- Stiffens a 1.8 mm soundboard between the bridge and the soundhole of a ukulele.
- Sits across the body, centred 140 mm from the tail; the soundhole's edge is at 145 mm.
- Measured from the centreline, the sides' inner faces are 49.6 mm away at the closest point.
- Each end seats in a notch in a 3 mm lining. The notch is 5.1 mm wide and its floor lies 3 mm from the soundboard's inner face.
- The strings tip the bridge and press the soundboard inward on this piece with up to 15 N; take it at mid length.
- It must stay light, since it moves with the soundboard.
- Indoor air, dry in winter. 40 a year.

A 15 N load at mid length puts 7.5 N on each end. I rout the brace from quartersawn spruce, stiff for its weight, with the grain along its length. It is 5 mm wide, which fits the notches with 0.1 mm for glue and stays 2.5 mm clear of the soundhole. At 98.8 mm long it leaves 0.2 mm at each side, so it can't push the rim outward.

The height is 10 mm in the middle, where the stress is 15 × 98.8/4/(5 × 10²/6) = 4.4 MPa. Toward the ends a hollow of 40 mm radius brings it down to 3 mm, the depth of the notch, which saves weight where bending is small. The weakest section is in that hollow, about 10 mm from the end and 3.4 mm high: 7.5 × 10/(5 × 3.4²/6) = 7.8 MPa, still low for spruce.

The part in CadQuery (millimetres):

```python
"""Lower top brace.

Drawn lying on its side: X = 0 is the body's centreline, Y = 0 the glue face on the soundboard, and the width runs along Z.
The variable y is the distance from the body's tail.
"""

from math import copysign, cos, radians, sin, sqrt

import cadquery as cq

BOUTS = [(146, 11), (62, 97), (159, 18), (28, -63), (138, 10), (47, 101), (185, 6)]
TAIL_FLAT = 4
SIDE_T = 1.5
BRACE_W, BRACE_H, BRACE_END, BRACE_TUCK, SCALLOP, SCALLOP_R = 5, 10, 3, 5, 22, 40
TOP_BRACES = (194, 140)
BRACE_PLAY = 0.2


def rim_at(y, inset):
    """The X at which the rim crosses y."""
    end_x, end_y, heading = TAIL_FLAT, inset, 0
    for radius, angle in BOUTS:
        r = copysign(radius, angle) - inset  # negative where the rim bends outward
        cx, cy = end_x - r * sin(heading), end_y + r * cos(heading)
        heading += radians(angle)
        end_x, end_y = cx + r * sin(heading), cy - r * cos(heading)
        if y <= end_y:
            return cx + copysign(sqrt(r**2 - (y - cy) ** 2), r)
    raise ValueError("y lies beyond the rim")


def brace_end(y):
    """The half length of the brace at y."""
    return min(rim_at(y + s * BRACE_W / 2, SIDE_T) for s in (-1, 0, 1)) - BRACE_PLAY


y = TOP_BRACES[1]

half = brace_end(y)
tuck = half - BRACE_TUCK
bar = (
    cq.Workplane("XY")
    .moveTo(-half, 0)
    .lineTo(half, 0)
    .lineTo(half, BRACE_END)
    .lineTo(tuck, BRACE_END)
    .radiusArc((tuck - SCALLOP, BRACE_H), SCALLOP_R)
    .lineTo(-(tuck - SCALLOP), BRACE_H)
    .radiusArc((-tuck, BRACE_END), SCALLOP_R)
    .lineTo(-half, BRACE_END)
    .close()
    .extrude(BRACE_W / 2, both=True)
)

result = bar
```
